Each station of a laboratory instrument has a status light on the rim of the base, to be seen from the front and from the side.
- The rim is a cast wall with an outer radius of 325 mm at its widest, 35 mm above the bench. From there it leans inward by 1.5°, both upward and downward. It has a radial 9 mm hole, centred 25 mm above the bench, where the wall is 5.1 mm thick.
- The light source is a 5 mm LED with a 5.8 mm collar. It is put in from inside the rim, and its leads go inward.
- The part holds the LED and closes the hole against splashes.
- Cleaning cloths and knocks are daily events.
- Eight per instrument, 1,600 a year.

To be seen from the side the light has to stand proud, so the part is a clear block, 32 by 30, that projects 10 from the rim. Acrylic is clear and moulds well, and 1,600 a year pay for a small tool.

A solid block would sink and cool slowly. It is therefore hollow from behind, with walls of about 2.5 round a central stem. The stem runs on as an 8.9 mm peg, 6 long, through the 5.1 mm wall, with 0.1 left in the 9 mm hole for glue. A 5.2 mm bore in peg and stem takes the LED from behind and ends 3.5 below the front face.

Outer sides have 3° of draft, and the front edge is rounded by 2, so cloths slide over it.

The back is flat, but the rim is round and leans. At the block's sides the curve falls away by 0.4 (16² / 650), and at its lower edge the draft takes 0.65 (25 × tan 1.5°). Near the rounded lower corners the back therefore stands 0.9 off the rim: cloths would catch there, and splashes would run into the hollow. So when the peg is glued in, the back edge is bedded all round in a 1.5 mm bead of clear neutral-cure silicone, laid along its outer side and wiped flush. Pressed to 0.9, the bead is still 2 wide (1.5² × π / 4 / 0.9), on a wall of 2.5. A back moulded to the rim's shape would need sealant too, since castings vary, so it stays flat.

The part in CadQuery (millimetres):

```python
"""Indicator. Its back lies at z = 0, bedded on the rim in silicone; z points outward from the rim, and y up. RIM_WALL is the peg's length."""

import math
import cadquery as cq

RIM_WALL = 6
LAMP_W = 32
LAMP_H = 30
LAMP_OUT = 10
LAMP_WALL = 2.5
LAMP_PEG = 9


def tan(degrees):
    return math.tan(math.radians(degrees))


def disc(d, z0, z1, taper):
    """A round boss from z0 to z1 that narrows toward z1."""
    height = abs(z1 - z0)
    way = cq.Vector(0, 0, 1 if z1 > z0 else -1)
    cone = cq.Solid.makeCone(d / 2, d / 2 - height * tan(taper), height, cq.Vector(0, 0, z0), way)
    return cq.Workplane(obj=cone)


def pad(length, width, radius):
    return cq.Sketch().rect(length, width).vertices().fillet(radius)


pocket = (
    cq.Workplane("XY")
    .placeSketch(pad(LAMP_W - 2 * LAMP_WALL, LAMP_H - 2 * LAMP_WALL, 2.5))
    .extrude(LAMP_OUT - LAMP_WALL, taper=3)
)

result = (
    cq.Workplane("XY")
    .placeSketch(pad(LAMP_W, LAMP_H, 5))
    .extrude(LAMP_OUT, taper=3)
    .faces(">Z")
    .edges()
    .fillet(2)
    .cut(pocket)
    .union(disc(LAMP_PEG + 1.5, LAMP_OUT - LAMP_WALL, 0, taper=2))
    .union(disc(LAMP_PEG - 0.1, 0, -RIM_WALL, taper=0.6))
    .cut(disc(5.2, -RIM_WALL, LAMP_OUT - LAMP_WALL - 1, taper=0.6))
)
```
